This carriage raises a wafer robot's column. Datum: the column's axis, with z = 0 on the seat of its rotary actuator.

The actuator has a 100 mm flange on that seat, an 80 mm body hanging 58 below, and four M4 screws on a 90 circle. Four guide blocks face the carriage in the plane x = −60, at y ±45 and z −39 and −123; each has M4 threads 13 mm to either side. A ball nut's block, tapped M4 at y 0, z −16 and −28, lies in the same plane. A cable holder shares the screws of the lower block at y +45. An earth terminal needs an M4 thread near y −35, z −77.

Cables roll past from y 67 outward, and the casing's inside is a circle of radius 108 about x −30. The column, actuators and arm weigh about 11 kg; the outstretched arm adds 6 N m. 25 a year.

Guides and nut want an upright face, the actuator a level seat square to it. Aluminium angle has both legs already, so I saw off a length and mill it. Stock 12 thick would leave nothing to mill off the guides' face and the seat, which aren't flat and square enough as extruded. So the angle must be 15 thick, with legs of at least 153 and 117, and is milled down to 12. Milling it from a block would waste most of the metal, and bolting two plates would add a joint to keep square.

The long leg stands against the blocks; its 150 mm take in both rows. The piece is 130 wide, 65 each side, which clears the cables by 2 mm. The shelf is bored 80 for the actuator's body and ends at x 54, just past the flange, with its front corners rounded at 45.

At the shelf's root the load is 108 N × 48 mm + 6 N m = 11 N m. Even on the 50 mm of width left beside the bore that would be 11,200 / (50 × 12² / 6) = 9 MPa, so strength is no worry. The holes for guides and nut are plain; the actuator's and the earth terminal's are tapped.

CAD program (CadQuery, mm):

```python
"""Lift carriage, drawn with z = 0 on the floor, 495 below the actuator's seat."""

import cadquery as cq

PITCH = {2.5: 0.45, 3: 0.5, 4: 0.7, 5: 0.8, 6: 1, 8: 1.25, 10: 1.5}
CLEARANCE = {3: 3.4, 4: 4.5, 5: 5.5, 6: 6.6, 8: 9, 10: 11}
BRAKE_SERVO_LENGTH = 120
SCREW_HEIGHT = 22
NUT_TOP = 24
DRIVE_HEIGHT = SCREW_HEIGHT + NUT_TOP
HOUSING_LENGTH = 60
NUT_MIDDLE = 25
ROTARY_BODY = 80
FRAME_FOOT = 122
HANDLER_TUBE = 60
LIFT_GAUGE = 90
SPINE_X = -106
ROBOT_PLATE = 12
TURN_Z = 495
LIFT_ANGLE = (150, 120)
LIFT_LUG_AT = (-35, 418)


def pm(half, middle=0):
    """The two places that lie half to each side of the middle."""
    return (middle - half, middle + half)


FLOOR_Z = FRAME_FOOT + HANDLER_TUBE
TRACK_Z = FLOOR_Z + ROBOT_PLATE
CARRIAGE_Z = TRACK_Z + DRIVE_HEIGHT
LIFT_DRIVE_Z = CARRIAGE_Z + 2 * ROBOT_PLATE + BRAKE_SERVO_LENGTH + 4
LIFT_BLOCKS = [(y, z) for y in pm(LIFT_GAUGE / 2) for z in (372, 456)]
LIFT_CARRIAGE_SCREWS = [(y + dy, z) for y, z in LIFT_BLOCKS for dy in pm(13)]
LIFT_NUT_SCREWS = [(0, z) for z in pm(6, LIFT_DRIVE_Z + HOUSING_LENGTH + NUT_MIDDLE)]
ROTARY_SCREW_DEPTH = 12 - 4 + 3 * PITCH[4]

back = SPINE_X + DRIVE_HEIGHT
wall = cq.Workplane("XY", origin=(back, 0, TURN_Z - LIFT_ANGLE[0])).box(
    ROBOT_PLATE, 130, LIFT_ANGLE[0], centered=(False, True, False)
)
plate = (
    cq.Workplane("XY", origin=(back, 0, TURN_Z - ROBOT_PLATE))
    .box(54 - back, 130, ROBOT_PLATE, centered=(False, True, False))
    .edges("|Z and >X")
    .fillet(45)
)
rotary_bore = (
    cq.Workplane("XY", origin=(0, 0, TURN_Z - ROBOT_PLATE))
    .circle(ROTARY_BODY / 2)
    .extrude(ROBOT_PLATE)
)

# Clearance holes for these screws
clearance_holes = (
    cq.Workplane("YZ", origin=(back, 0, 0))
    .pushPoints(LIFT_CARRIAGE_SCREWS + LIFT_NUT_SCREWS)
    .circle(CLEARANCE[4] / 2)
    .extrude(ROBOT_PLATE)
)

# Tapped holes
rotary_taps = (
    cq.Workplane("XY", origin=(0, 0, TURN_Z))
    .polarArray(90 / 2, 45, 360, 4)
    .circle(4 / 2)
    .extrude(-ROTARY_SCREW_DEPTH)
)
bonding_tap = (
    cq.Workplane("YZ", origin=(back, 0, 0))
    .pushPoints([LIFT_LUG_AT])
    .circle(4 / 2)
    .extrude(ROBOT_PLATE)
)

carriage = (
    wall.union(plate)
    .cut(rotary_bore)
    .cut(clearance_holes)
    .cut(rotary_taps)
    .cut(bonding_tap)
)

result = carriage
```
